This sheet is one layer of a single stator tooth. A hundred of them, 0.5 mm each, make a 50 mm tooth, and nine teeth make the ring of a 750 W motor: 54 million sheets a year.

All radii are from the motor's axis, on the tooth's centre line. The finished ring has a 47 mm bore, round a 46 mm rotor, and is 76.09 mm outside, where a frame is shrunk on. Each tooth is wound alone, with 44 turns of 0.8 mm wire that take 7.0 mm along the tooth, between liners 0.25 mm thick. The wound teeth must then join into a ring by sliding along the axis, and hold together until the frame is on. A plastic end piece has a peg 2.85 mm long radially and 1.45 mm wide, centred at radius 34.4 mm, that needs a hole. The flux alternates at 150 Hz at rated speed and 300 Hz at most.

At 150 Hz, M400-50A keeps iron loss acceptable at an ordinary sheet's price. A progressive die blanks the sheets and presses each onto the last, so a tooth leaves the press as one pack. Two half-sheared pegs, 1.5 mm across and 0.25 mm high, lock the sheets together along the tooth's middle. Pegs on every sheet would lock each pack onto the one before it in the die. So a switched punch gives the first sheet of each hundred two 1.5 mm through holes in place of the pegs, and the second sheet's pegs lock into these. The program builds that first sheet as `first_lamination`; its result is the sheet of the other 99.

The tooth is 8.5 mm wide. The slot runs from radius 24.7 to 32.2 mm, which is the winding's 7.0 mm plus two liners. Behind it the yoke is 5.8 mm deep, narrowing to 3.8 mm at the joints. It carries about half of the tooth's flux each way, and at the joints it has slightly less than half of the tooth's width, so they saturate first. At the bore the shoe spreads to 13.6 mm to gather flux.

Each joint has a round tongue of 0.9 mm radius, whose middle lies 0.55 mm past the joint. That makes it undercut: the teeth slide together along the axis but can't pull apart sideways. The groove is 0.02 mm larger in radius.

The part in OpenSCAD (millimetres):

```openscad
// Stator lamination.

$fn = 96;

FRAME_BORE = 76;
SHRINK = 0.09;
TEETH = 9;
STATOR_BORE = 47;
SHEET_T = 0.5;
// half-sheared pegs, by which the die stacks the sheets into packs
INTERLOCK_D = 1.5;
INTERLOCK_H = 0.25;
TOOTH_INTERLOCKS = [[26.7, 0], [30.2, 0]];
TOOTH_W = 8.5;
SLOT_IN = 24.7;
SLOT_OUT = 32.2;
SHOE_W = 13.6;
SHOE_T = 1.1;
TONGUE_R = 0.9;
TONGUE_AT = 36.1;
TONGUE_OUT = 0.55;  // its middle lies past the joint, so that it locks in the next tooth
PEG_AT = 34.4;
PEG_L = 3;
PEG_W = 1.6;
BOND = 0.04;  // glue gap on a diameter
STATOR_D = FRAME_BORE + SHRINK;
TOOTH_PITCH = 360 / TEETH;
eps = 0.01;

function polar(radius, angle) = radius * [cos(angle), sin(angle)];

function arc(radius, from, to, steps = 48) =
    [for (i = [0:steps]) polar(radius, from + (to - from) * i / steps)];

function unit(v) = v / norm(v);

// Points of the fillet at corner p, between its neighbours a and b
function fillet(a, p, b, r) =
    let (
        u = unit(a - p),
        v = unit(b - p),
        half = acos(u * v) / 2,
        centre = p + unit(u + v) * r / sin(half),
        start = p + u * r / tan(half) - centre,
        end = p + v * r / tan(half) - centre,
        from = atan2(start[1], start[0]),
        turn = sign(cross(start, end)) * (180 - 2 * half)
    )
    [for (q = arc(r, from, from + turn, 24)) centre + q];

module tooth_profile() {
    half = TOOTH_PITCH / 2;
    outside = STATOR_D / 2;
    tip_x = sqrt(pow(STATOR_BORE / 2, 2) - pow(SHOE_W / 2, 2));
    tip_angle = asin(SHOE_W / STATOR_BORE);
    side = [
        [tip_x, SHOE_W / 2],
        [tip_x + SHOE_T, SHOE_W / 2],
        [SLOT_IN, TOOTH_W / 2],
        [SLOT_OUT, TOOTH_W / 2],
        [SLOT_OUT, SLOT_OUT * tan(half)]
    ];
    flank = concat(
        fillet(side[0], side[1], side[2], 0.3),
        fillet(side[1], side[2], side[3], 0.5),
        fillet(side[2], side[3], side[4], 0.5),
        [side[4]]
    );
    polygon(concat(
        arc(STATOR_BORE / 2, -tip_angle, tip_angle),
        flank,
        arc(outside, half, -half),
        [for (i = [len(flank) - 1:-1:0]) [flank[i][0], -flank[i][1]]]
    ));
}

module tooth_sheet() {
    half = TOOTH_PITCH / 2;
    past = TONGUE_OUT / TONGUE_AT * 180 / PI;
    linear_extrude(SHEET_T)
        difference() {
            union() {
                tooth_profile();
                translate(polar(TONGUE_AT, past + half))
                    circle(TONGUE_R);
            }
            translate(polar(TONGUE_AT, past - half))
                circle(TONGUE_R + BOND / 2);
            translate([PEG_AT, 0])
                hull()
                    for (way = [1, -1])
                        translate([way * (PEG_L - PEG_W) / 2, 0])
                            circle(d = PEG_W);
        }
}

module lamination() {
    difference() {
        union() {
            tooth_sheet();
            for (place = TOOTH_INTERLOCKS)
                translate(place)
                    cylinder(d = INTERLOCK_D, h = SHEET_T + INTERLOCK_H);
        }
        for (place = TOOTH_INTERLOCKS)
            translate([place[0], place[1], -eps])
                cylinder(d = INTERLOCK_D, h = INTERLOCK_H + eps);
    }
}

lamination();
```
